Between the worm carrier and the bearing housing of a rotary stage there is a 0.7 mm gap, which must be closed round the opening where worm and wheel meet, to keep grease in and dust out. The carrier's back is 35.5 mm high and 77 mm long: a hollow of 32.2 mm radius about the table's axis, blending at each side into a flat. The housing's opening spans 72 degrees of that hollow and runs from 6.5 to 21.5 mm above the carrier's underside. Facing it, the worm's 13 mm bore breaks through the carrier's back, over 75 degrees at its widest and from 7.5 to 20.5 mm above the underside. When the mesh is set, the carrier moves up to 0.25 mm toward or away from the housing, and the seal must not push it out of place. 400 a year.

The gap can end up anywhere from 0.45 to 0.95 mm, so the seal has to be soft and a little thicker than the widest gap. Closed-cell nitrile foam, 1 mm thick, is squeezed by 30 % at the middle setting and still touches at 0.95 mm, though only just. Sheet this thin can vary by 0.2 mm, and at 0.8 mm it would leave 0.15 mm open there. So it is ordered at 1.0 to 1.2 mm, adhesive included, and measured before it is cut.

It is cut flat from self-adhesive sheet by a plotter's knife, which needs no die, and stuck to the carrier's back, where it follows the hollow and both blends. It is not laser cut: much nitrile foam is blended with PVC, which gives off hydrogen chloride as it burns. At 60 mm across it ends on the flats. It is 34.5 mm high, held 0.5 mm inside the carrier's upper and lower edges.

The window is 15 mm high, like the housing's opening, but spans 76 degrees. That keeps the foam's ends about 1 mm back from the housing's opening on each side, and 0.2 mm back from the carrier's own, so that all the foam has carrier behind it.

CAD program (build123d, mm):

```python
"""Carrier gasket. Self-adhesive closed-cell nitrile foam, as it lies on the carrier's back."""

from build123d import *

WORM_Z = 22
BASE_W = 120
BASE_T = 8
HOUSING_D = 112
HOUSING_H = 35.5
HOUSING_FRONT = -22
TUBE_D = 63  # neck, wheel casing and spigot
TUBE_BLEND = 9
WINDOW_H = 15  # the worm reaches the wheel here
CARRIER_GAP = 0.7  # to the housing
GASKET_T, GASKET_W, GASKET_INSET = 1, 60, 0.5  # shuts that gap round the mesh, squeezed by 30 %
GASKET_WINDOW = 76  # degrees


def front_room(gap=0.0):
    """The plan of all that lies before the housing's front face and wheel casing."""
    with BuildSketch() as plan:
        with Locations((0, HOUSING_FRONT - gap)):
            Rectangle(BASE_W, BASE_W / 2, align=(Align.CENTER, Align.MAX))
        Circle(TUBE_D / 2 + gap, mode=Mode.SUBTRACT)
        fillet(plan.vertices().filter_by(lambda v: abs(v.X) < TUBE_D / 2), TUBE_BLEND - gap)
    return plan.sketch


with BuildPart() as gasket:
    with BuildSketch(Plane.XY.offset(GASKET_INSET)):
        add(front_room(CARRIER_GAP - GASKET_T))
        add(front_room(CARRIER_GAP), mode=Mode.SUBTRACT)
        Rectangle(GASKET_W, HOUSING_D, mode=Mode.INTERSECT)
    extrude(amount=HOUSING_H - 2 * GASKET_INSET)
    with BuildSketch(Plane.XZ.rotated((0, 0, -90 - GASKET_WINDOW / 2))):
        with Locations((TUBE_D / 2, WORM_Z - BASE_T)):
            Rectangle(4 * GASKET_T, WINDOW_H)
    revolve(axis=Axis.Z, revolution_arc=GASKET_WINDOW, mode=Mode.SUBTRACT)

result = gasket.part
```
